The front of our quadcopter's lower deck gets knocked in rough landings. Please design a bumper that goes under it and takes those knocks first.

With x right and y forward from the craft's centre, the deck is 4 mm thick and its front edge lies at y = 98. The bumper bears on the deck's flat underside. Two M3 screws come up through it and the deck, at (±16.5, 85), into threaded pillars above. A load strap passes under the deck up to y = 72 and must stay free. Every gram counts against payload. It works outdoors in dry weather, and we need 1,000 a year.

To be hit first, the bumper has to stand ahead of the deck. Its front edge is at y = 101, 3 mm beyond the deck's, with sloping corners that run back to ears 42 mm apart over the outside. The rear edge stops at y = 80, 8 mm clear of the strap.

It is a flat piece routed from 3 mm aluminium 6061-T6 and anodised. It bears on the deck, so together they put 7 mm of metal behind a knock.

Two windows take weight out of the middle. They leave a 5 mm bar along the front and a 4 mm web on the centre line, so a blow on the nose still has a straight path back. The two 3.2 mm holes have 2.9 mm of metal outside them.

The part in FreeCAD (millimetres):

```python
"""Nose bumper. ."""

import math
import FreeCAD as App
import Part
from FreeCAD import Vector

M3_CLEAR = 3.2
BUMPER_T = 3
NOSE_POST = (16.5, 85)
NOSE_Y = 99
EAR_X = 21


def pair(*points):
    return [(side * x, y) for x, y in points for side in (1, -1)]


def both_sides(half):
    """The corners of a right half, followed by their mirror images."""
    return half + [(-x, y, r) for x, y, r in reversed(half) if x]


def outline(corners):
    """A face with straight sides through corners (x, y, radius)."""
    turns = []
    for k, (x, y, r) in enumerate(corners):
        at = Vector(x, y, 0)
        back, on = ((Vector(*corners[j % len(corners)][:2]) - at).normalize() for j in (k - 1, k + 1))
        half = back.getAngle(on) / 2
        reach = r / math.tan(half)
        turns.append((at + back * reach, at + (back + on).normalize() * (r / math.sin(half) - r), at + on * reach))
    edges = []
    for k, (start, middle, end) in enumerate(turns):
        edges.append(Part.LineSegment(turns[k - 1][2], start).toShape())
        edges.append(Part.Arc(start, middle, end).toShape())
    return Part.Face(Part.Wire(edges))


half = [(10, NOSE_Y + 2, 5), (EAR_X, 89, 5), (EAR_X, 80, 4), (13, 80, 3), (0, 84, 6)]
bumper = outline(both_sides(half)).extrude(Vector(0, 0, BUMPER_T))
for side in (1, -1):
    window = outline([(side * x, y, 1.5) for x, y in ((2, 88), (11, 86), (8, 96), (2, 96))])
    bumper = bumper.cut(window.extrude(Vector(0, 0, BUMPER_T)))
for x, y in pair(NOSE_POST):
    bumper = bumper.cut(Part.makeCylinder(M3_CLEAR / 2, BUMPER_T, Vector(x, y, 0)))

result = bumper
Part.show(result)
```
